A sliding shutter closes a doorway inside a machine. It is a steel sheet 470 mm wide, 835 mm high and 1.5 mm thick, with rims 45 mm deep along its upright edges; between the rims it is 467 mm wide, and the inside bend radius is 1.5 mm. A cylinder lifts it by one upright edge with up to 290 N, while the other edge only slides in a track, so the sheet tends to twist and jam. Design the part that stops this, on the back of the sheet and no deeper than the rims. 80 are needed a year.

An open rib adds bending stiffness but hardly resists twist. A closed box does, and the shutter's own skin can be its fourth side. So I fold a channel 100 mm wide and 40 mm deep, whose two toes are welded to the skin.

With 1.52 mm sheet the closed box has a torsion constant of 4 x 3,940² x 1.52 / 277 = 340,000 mm⁴. The same channel left open has about 210 mm⁴. Stitch welds will give away some of that gain, but there is plenty.

The channel is 464 mm long, so each end stops 1.5 mm from the rim and clears the bend's inside radius. At 40 mm it stays below the rims' edge.

DC01 in the shutter's own gauge folds easily and welds without burning through one side. Two folds on the brake finish it; it needs no holes.

The model, in CadQuery:

```python
"""Shutter stiffener. Channel whose toes (x = 0) are welded to the shutter's back: the closed box keeps the shutter from twisting."""

import cadquery as cq

THIN = 1.52
SHUTTER_W = 470
STIFFENER = (100, 40)

height, depth = STIFFENER
half_length = SHUTTER_W / 2 - 2 * THIN

# Sheet that is folded square, with an inside radius of THIN
inside = (
    cq.Workplane("XZ")
    .center((depth - THIN) / 2, 0)
    .rect(depth - THIN, height - 2 * THIN)
    .extrude(half_length, both=True)
    .edges("|Y and >X")
    .fillet(THIN)
)

result = (
    cq.Workplane("XZ")
    .center(depth / 2, 0)
    .rect(depth, height)
    .extrude(half_length, both=True)
    .edges("|Y and >X")
    .fillet(2 * THIN)
    .cut(inside)
)
```
